A delivery robot charges by backing onto a dock. This part holds its contact carrier at the rear of the chassis. 200 a year.

Positions are x from the centreline, y behind the drive axle and z above the floor, in mm.

- Below: a flat steel bridge, top at z 104, with M4 threads at (36, 286), (-36, 286) and (0, 218).
- Behind: an insulating carrier 112 wide and 80 high, its front face at y 353, its centre at z 138. M4 screws come through it at x ±48, z 138, and reach 4 past that face.
- Four screw heads and two leads stand out of the carrier's front face, within x ±29 and z 121 to 155. They must stay free.
- Load: 200 N forward on the upper contact, z 151, when the robot leans on the dock.
- A deck lies above, at z 196.
- Indoors, with damp cleaning.

The carrier stands upright behind a level bridge, so one bend does the job. I laser cut 4 mm S235, fold it to an L 120 mm wide and zinc plate it against damp cleaning.

The foot runs forward to y 208, which takes in all three threads with 10 mm beyond the front one. The upstand reaches z 171 and backs most of the carrier's height. M4 threads at x ±48 are tapped straight into the sheet: 4 mm gives more than five turns and uses the full reach of the screws, so no nuts are needed.

A window 72 mm wide clears the screw heads and leads, and runs from z 158 down through the bend to y 340 in the foot. It leaves two legs, each 24 mm wide, and these are the weakest section. With 200 N at z 151, the moment where they run into the foot, at z 106, is 200 x 45 = 9,000 N·mm. On 48 x 4 mm that is 70 MPa, well below the steel's 235.

The window runs through the bend so that only the two legs are folded. If it stopped just below the screw heads, at z 118, its lower edge would lie 6 mm above the end of the bend. 4 mm sheet needs at least 8, so the strip between them would bulge and could keep the carrier from seating flat.

The part in CadQuery (millimetres):

```python
"""Contact bracket."""

import cadquery as cq

CLEAR = {3: 3.4, 4: 4.5, 5: 5.5, 6: 6.6, 8: 9}
CHASSIS_T = 4
CASTER_Y = 250
CASTER_H = 100
BRIDGE_TOP = CASTER_H + CHASSIS_T
BRIDGE_SCREWS = [(-36, -36), (36, -36), (0, 32)]
CONTACT_Z = 138
BLOCK_Y = 353
BLOCK_SCREW_X = 48

contact_feet = [(-x, CASTER_Y - y) for x, y in BRIDGE_SCREWS]

front, top = contact_feet[-1][1] - 10, CONTACT_Z + 33
y, z = BLOCK_Y - 2 * CHASSIS_T, BRIDGE_TOP + 2 * CHASSIS_T  # where the bend starts and ends
bracket = (
    cq.Workplane("YZ")
    .moveTo(front, BRIDGE_TOP)
    .lineTo(y, BRIDGE_TOP)
    .tangentArcPoint((BLOCK_Y, z), relative=False)
    .lineTo(BLOCK_Y, top)
    .lineTo(BLOCK_Y - CHASSIS_T, top)
    .lineTo(BLOCK_Y - CHASSIS_T, z)
    .tangentArcPoint((y, BRIDGE_TOP + CHASSIS_T), relative=False)
    .lineTo(front, BRIDGE_TOP + CHASSIS_T)
    .close()
    .extrude(60, both=True)
)

feet_holes = (
    cq.Workplane("XY", origin=(0, 0, BRIDGE_TOP))
    .pushPoints(contact_feet)
    .circle(CLEAR[4] / 2)
    .extrude(CHASSIS_T)
)

# the window runs on through the bend, so that only the two legs are folded
bend_window = (
    cq.Workplane("XY", origin=(0, BLOCK_Y, BRIDGE_TOP))
    .rect(72, 26)
    .extrude(CONTACT_Z - BRIDGE_TOP)
    .edges("|Z")
    .fillet(4)
)

block = cq.Workplane("XZ", origin=(0, BLOCK_Y, CONTACT_Z))
window = block.rect(72, 40).extrude(CHASSIS_T).edges("|Y").fillet(5)
block_holes = (
    block.pushPoints([(-BLOCK_SCREW_X, 0), (BLOCK_SCREW_X, 0)])
    .circle(4 / 2)
    .extrude(CHASSIS_T)
)

result = bracket.cut(feet_holes).cut(bend_window).cut(window).cut(block_holes)
```
